A pool-floor cleaner needs an upper shell, 50,000 a year, that closes over its debris tray in sun and chlorinated water and passes a 150 N lift from a cap on top to four latches. From the body's centre and the floor, with θ measured from x, the tray's rim has radius 142.5 + 13.5 sin⁴θ and height 65.3 + 24.5 cos⁴θ mm; a tongue that starts 1.8 mm inside the rim stands 1.5 mm above it and carries the filter's 1.4 mm flange, which the shell shuts in; the 115.4 mm cap sits at height 152.4, screwed at (±42, −25) and (±22.6, 22.6), and a sealed pod hangs from (±73, ±24) at height 136, and its turret, 49 mm wide from y = −47 to 18, reaches up through the cap's seat. Two 54.6 mm ducts lie along y at height 115, held at y = ±123 and wrapped by nozzle shells, whose feet land on the skin about 73 mm wide and from y = ±75.2 to ±144.8, while the 33 mm wide latches, 43.5° from x, clip onto a 4 mm round with 3 mm flats, 6.3 mm inside the rim at height 81.3, and swing 60°.

An arched rim with this many seats calls for a moulded shell. ASA stands the sunlight, and the walls are 3.4 mm. The mould parts along the rim, and every pocket and boss is drawn up or down, so no slides are needed.

The cap drops into a well with about 0.3 mm of room all round, on a 2.6 mm floor. Rebates 1.6 mm deep take the nozzle shells and leave 1.8 mm of wall beneath. Each duct stands on a hollow post on a shelf, so its screw comes from below, out of sight. The pod's four screws go into blind holes 13 mm deep, which keeps the outer skin whole.

A bar is moulded across each latch pocket. A 2.4 mm web under its middle halves the free span to (33.6 − 2.4) / 2 = 15.6 mm, which suits the latch's 37.5 N. A sill at height 80 stops the opened latch at 60°.

The part in CadQuery (millimetres):

```python
"""Dome."""

from math import asin, atan2, cos, radians, sin, sqrt, tan
import cadquery as cq

DRAFT = 1.0
BORE_DRAFT = 0.7
BOSS_D, PILOT_D, CLEAR_D = 6.4, 2.3, 3.2  # for thread-forming screws ST2.9
HALF_WIDTH, STRETCH, SEAM_Z, ARCH = 142.5, 13.5, 65.3, 24.5  # the seam is longer along y, and arches over the wheels
WALL, SKIRT, SKIRT_LEAN, SKIRT_ROUND = 3.4, 14.9, 1, 1.2
SHOULDER = 3.05
LAP = 1.45
SEAT = 4.4  # tongue and shoulder reach this far in from the seam
WELL_R, WELL_TOP, WELL_Z, WELL_FLOOR = 58, 163.4, 152.4, 2.6  # the cap's seat in the dome
CROWN_R, CROWN_SLOPE, RIM_FILLET, RIM_SLOPE_END, RIM_SLOPE_SIDE = 106.5, 19.5, 14, 9, 19
JET_Z = 115
FAIRING = [(0, 75.2, 29), (13, 78.4, 27.5), (24.7, 85.9, 24), (33, 99, 19), (36.4, 113, 14),
           (34.2, 123.4, 10), (26.4, 133, 6.5), (14.2, 141.4, 2), (0, 144.8, -0.8)]  # x, y of the nozzle shell's foot; the third number shapes only the nozzle
FAIRING_Y = 112
FAIRING_GAP = 0.2
REBATE = 1.6
WINDOW_SCALE = (0.85, 0.74)
DUCT_R = 27.3
DUCT_SCREW_Y = 123
SHELF_Y, SHELF_W, SHELF_L, SHELF_Z, SHELF_T = 128, 13, 23, 78.2, 2.5
LATCH_AT = 43.5
POCKET_W, POCKET_DEPTH, POCKET_WALL, SILL_X, SILL_Z = 33.6, 12.6, 2.2, -11, 80
BAR_X, BAR_Z, BAR_D, BAR_FLATS = -6.3, 81.3, 4, 3
WEB_T, WEB_X, WEB_Z = 2.4, -3.6, 75.3  # a web carries the bar's middle, and stops a latch that swings in with the tray off
CAP_SCREWS = [(sx * x, y) for x, y in ((42, -25), (22.6, 22.6)) for sx in (1, -1)]
TOWERS = [(sx * 73, sy * 24) for sx in (1, -1) for sy in (1, -1)]
TOWER_Z = 136
TURRET_W = 49
TURRET_FRONT = -47
TURRET_REAR = 18
TURRET_R = 10


def pad(spots, length, width, radius, z0, z1, draft=DRAFT, on="XY"):
    """A drafted block, rib or pocket at each spot, length x width at z0."""
    outline = cq.Sketch().rect(length, width)
    if radius:
        outline = outline.vertices().fillet(radius)
    block = cq.Workplane("XY").placeSketch(outline).extrude(abs(z1 - z0), taper=draft)
    if z1 < z0:
        block = block.mirror("XY")
    solid = block.val()
    return cq.Workplane(on).workplane(offset=z0).pushPoints(spots).eachpoint(lambda loc: solid.moved(loc), True)


def post(spots, d, z0, z1, draft=DRAFT):
    """A round boss or cored hole at each spot, d across at z0."""
    height, way = abs(z1 - z0), cq.Vector(0, 0, 1 if z1 > z0 else -1)
    if draft:
        solid = cq.Solid.makeCone(d / 2, d / 2 - height * tan(radians(draft)), height, cq.Vector(0, 0, 0), way)
    else:
        solid = cq.Solid.makeCylinder(d / 2, height, cq.Vector(0, 0, 0), way)
    return cq.Workplane("XY").workplane(offset=z0).pushPoints(spots).eachpoint(lambda loc: solid.moved(loc), True)


def hole(spots, d, z0, z1):
    return post(spots, d, z0, z1, 0)


def pilot(spots, z0, z1):
    """A cored hole for a thread-forming screw, with its mouth at z0."""
    return post(spots, PILOT_D + 0.1, z0, z1, BORE_DRAFT)


def rim(angle, inward=0.0, up=0.0):
    """Radius and height of the seam at this angle from +x."""
    t = radians(angle)
    return HALF_WIDTH + STRETCH * sin(t) ** 4 - inward, SEAM_Z + ARCH * cos(t) ** 4 + up


def level(angle, inward, z):
    return rim(angle, inward)[0], z


def around(angle, r, z):
    return cq.Vector(r * cos(radians(angle)), r * sin(radians(angle)), z)


def steps(first, last, count):
    return [first + (last - first) * k / count for k in range(count + 1)]


def hoop(spot):
    """The closed line through spot(angle) = (radius, z), in two halves."""
    def at(angle):
        return around(angle, *spot(angle))

    return cq.Wire.assembleEdges([
        cq.Edge.makeSpline([at(a) for a in steps(start, start + 180, 12)],
                           tangents=[(at(a + 0.5) - at(a - 0.5)) * 15 for a in (start, start + 180)],
                           parameters=list(range(13)), scale=False)
        for start in (0, 180)])


def oval(section):
    """Like a revolve whose section changes on the way round. section(angle) is a chain of (radius, z); a list in it is a smooth run."""
    def runs(angle):
        return [run if isinstance(run, list) else [run] for run in section(angle)]

    first = runs(0)
    stretches = []
    for i, run in enumerate(first):
        if i > 0 and first[i - 1][-1] != run[0]:
            stretches.append([(i - 1, -1), (i, 0)])
        if len(run) > 1:
            stretches.append([(i, k) for k in range(len(run))])
    faces = []
    for stretch in stretches:
        if len(stretch) == 2:
            stretch = sorted(stretch, key=lambda p: first[p[0]][p[1]][0])
        hoops = [hoop(lambda angle: runs(angle)[i][k]) for i, k in stretch if first[i][k][0]]
        flat = len({runs(angle)[i][k][1] for i, k in stretch for angle in (0, 90)}) == 1
        if flat:
            faces.append(cq.Face.makeFromWires(hoops[-1], hoops[:-1]))
        else:  # only the skin of the loft, without its flat ends
            faces += [f for f in cq.Solid.makeLoft(hoops, len(hoops) == 2).Faces() if f.geomType() != "PLANE"]
    return cq.Solid.makeSolid(cq.Shell.makeShell(faces))


def crown(angle, depth, start, short):
    """The dome's section at a depth under its skin: an arc from the radius start, a fillet, and the rim's slope, ended short of its edge."""
    def leaning(a):
        return cq.Vector(sin(a), cos(a), 0)

    t = radians(angle)
    bow, slope = CROWN_R + STRETCH * sin(t) ** 4, radians(RIM_SLOPE_END * sin(t) ** 2 + RIM_SLOPE_SIDE * cos(t) ** 2)
    centre = cq.Vector(WELL_R, WELL_TOP, 0) - leaning(radians(CROWN_SLOPE)) * bow
    edge = cq.Vector(*rim(angle, SKIRT_LEAN, SKIRT), 0)
    inward, reach = cq.Vector(-cos(slope), sin(slope), 0), edge + leaning(slope) * RIM_FILLET - centre
    run = -reach.dot(inward) - sqrt(reach.dot(inward) ** 2 - reach.Length ** 2 + (bow + RIM_FILLET) ** 2)
    reach = reach + inward * run
    turn = atan2(reach.x, reach.y)
    arc = [centre + leaning(a) * (bow - depth) for a in steps(asin((start - centre.x) / (bow - depth)), turn, 6)]
    hollow = [arc[-1]] + [centre + reach - leaning(a) * (RIM_FILLET + depth) for a in steps(turn, slope, 4)[1:]]
    return [[(p.x, p.y) for p in run] for run in (arc, hollow, [hollow[-1], edge - leaning(slope) * depth + inward * short])]


def dome_section(a):
    top = crown(a, 0, WELL_R, SKIRT_ROUND)
    edge = [top[-1][-1], rim(a, SKIRT_LEAN + 0.25 * SKIRT_ROUND, SKIRT - 0.2 * SKIRT_ROUND), rim(a, SKIRT_LEAN - 0.1, SKIRT - SKIRT_ROUND)]
    return [(0, WELL_Z), (WELL_R - 0.2, WELL_Z), *top, edge, rim(a), rim(a, LAP), rim(a, LAP + 0.06, SHOULDER), rim(a, 22, SHOULDER), level(a, 22, 50), (0, 50)]


dome_skin = oval(dome_section)


def under_crown(depth):
    """All that lies under the dome's skin by at least this depth."""
    return oval(lambda a: [(0, 165), (50, 165), *crown(a, depth, WELL_R, 3), level(a, 4, 50), (0, 50)])


def latch_frames():
    point, along = around(LATCH_AT, *level(LATCH_AT, 0, 0)), around(LATCH_AT + 7, *level(LATCH_AT + 7, 0, 0)) - around(LATCH_AT - 7, *level(LATCH_AT - 7, 0, 0))
    out = cq.Vector(along.y, -along.x, 0).normalized()
    return [cq.Plane((sx * point.x, sy * point.y, 0), (sx * out.x, sy * out.y, 0), (0, 0, 1)) for sx, sy in ((-1, -1), (1, 1), (1, -1), (-1, 1))]


LATCHES = latch_frames()  # one diagonal pair, then the other


def loop(points):
    return cq.Wire.assembleEdges([cq.Edge.makeSpline(points, periodic=True, parameters=list(range(len(points) + 1)))])


def fairing_rows():
    """The fairing's rows all round from its top, with one more between each two."""
    rows = [cq.Vector(*row) for row in FAIRING + [(-x, *rest) for x, *rest in FAIRING[-2:0:-1]]]
    return [row for k in range(-len(rows), 0)
            for row in (rows[k], ((rows[k] + rows[k + 1]) * 9 - rows[(k - 1) % len(rows)] - rows[k + 2]) * (1 / 16))]


def skin_point(x, y):
    """The point of the dome's skin above x, y."""
    inside = cq.Edge.makeLine(cq.Vector(x, y, 0), cq.Vector(x, y, 200)).intersect(dome_skin)
    return cq.Vector(x, y, max(v.Z for v in inside.Vertices()))


# Where the nozzle's fairing lands on the dome's skin
fairing_feet = [skin_point(row.x, row.y) for row in fairing_rows()]


def fairing_plan(z, grown=0.0, scale=(1, 1)):
    """The fairing's outline carried to the height z, with draft."""
    arms = [cq.Vector(p.x * scale[0], (p.y - FAIRING_Y) * scale[1], 0) for p in fairing_feet]
    return loop([cq.Vector(0, FAIRING_Y, z) + arm + arm.normalized() * (grown + (z - p.z) * tan(radians(DRAFT))) for arm, p in zip(arms, fairing_feet)])


def fairing_shaft(grown=0.0, scale=(1, 1), bottom=SHELF_Z - 4):
    return cq.Workplane(obj=cq.Solid.makeLoft([fairing_plan(z, grown, scale) for z in (bottom, 170)], True))


DUCT_SCREWS = [(0, s * DUCT_SCREW_Y) for s in (1, -1)]
DUCT_SEAT_Z = JET_Z - DUCT_R - 0.03

hollow = cq.Workplane(obj=oval(lambda a: [
    (0, WELL_Z - WELL_FLOOR), (WELL_R + 2.3, WELL_Z - WELL_FLOOR), *crown(a, WALL, WELL_R + 2.5, SEAT - 0.9),
    rim(a, SEAT, SHOULDER - 0.7), level(a, SEAT, 45), (0, 45)]))
for frame in LATCHES:  # walls round the latches' pockets
    hollow = hollow.cut(pad([(-POCKET_DEPTH / 2, 0)], POCKET_DEPTH + 2 * POCKET_WALL + 0.9, POCKET_W + 2 * POCKET_WALL + 0.9, 2, 98, SEAM_Z, on=frame))
hollow = hollow.cut(post(TOWERS, BOSS_D + 0.7, TOWER_Z + 22, TOWER_Z))
dome = cq.Workplane(obj=dome_skin).cut(hollow)

window = fairing_shaft(0, WINDOW_SCALE, SHELF_Z - 5)
seat = fairing_shaft(FAIRING_GAP).cut(cq.Workplane(obj=under_crown(REBATE)).cut(window))
dome = dome.cut(seat).cut(seat.rotate((0, 0, 0), (0, 0, 1), 180))

# A shelf with a hollow post carries each duct
dome = (
    dome.union(pad([(0, s * SHELF_Y) for s in (1, -1)], SHELF_W, SHELF_L, 3, SHELF_Z, SHELF_Z + SHELF_T))
    .union(post(DUCT_SCREWS, 10.4, SHELF_Z + 1, DUCT_SEAT_Z))
    .cut(post(DUCT_SCREWS, 6.4, SHELF_Z, DUCT_SEAT_Z - SHELF_T))
    .cut(hole(DUCT_SCREWS, CLEAR_D, SHELF_Z, DUCT_SEAT_Z))
)

bar_outline = cq.Sketch().circle(BAR_D / 2).rect(BAR_FLATS, 2 * BAR_D, mode="i")
for frame in LATCHES:
    for end, depth in ((100, POCKET_DEPTH), (SEAM_Z, -SILL_X)):  # the step between the two is the sill that an opened latch stops on
        grown = abs(end - SILL_Z) * tan(radians(BORE_DRAFT))
        dome = dome.cut(pad([(0, 0)], 2 * (depth + grown), POCKET_W + 2 * grown, 0.8 + grown, end, SILL_Z, BORE_DRAFT, frame))
    bar_plane = cq.Plane(frame.toWorldCoords((BAR_X, 0, BAR_Z)), frame.xDir, frame.yDir * -1)
    dome = dome.union(cq.Workplane(bar_plane).placeSketch(bar_outline).extrude(POCKET_W / 2 + 1, both=True))
    for front, end in ((BAR_X, BAR_Z + BAR_D / 2 - 0.3), (WEB_X, WEB_Z)):
        dome = dome.union(pad([((front - POCKET_DEPTH - 0.5) / 2, 0)], front + POCKET_DEPTH + 0.5, WEB_T, 0, SILL_Z, end, BORE_DRAFT, frame))

dome = (
    dome.cut(pad([(0, (TURRET_FRONT + TURRET_REAR) / 2)], TURRET_W + 1, TURRET_REAR - TURRET_FRONT + 1, TURRET_R + 0.5, WELL_Z + 1, WELL_Z - 4, 0))
    .cut(hole(CAP_SCREWS, CLEAR_D, WELL_Z - 4, WELL_Z + 1))
    .cut(pilot(TOWERS, TOWER_Z, TOWER_Z + 13))
)

result = dome
```
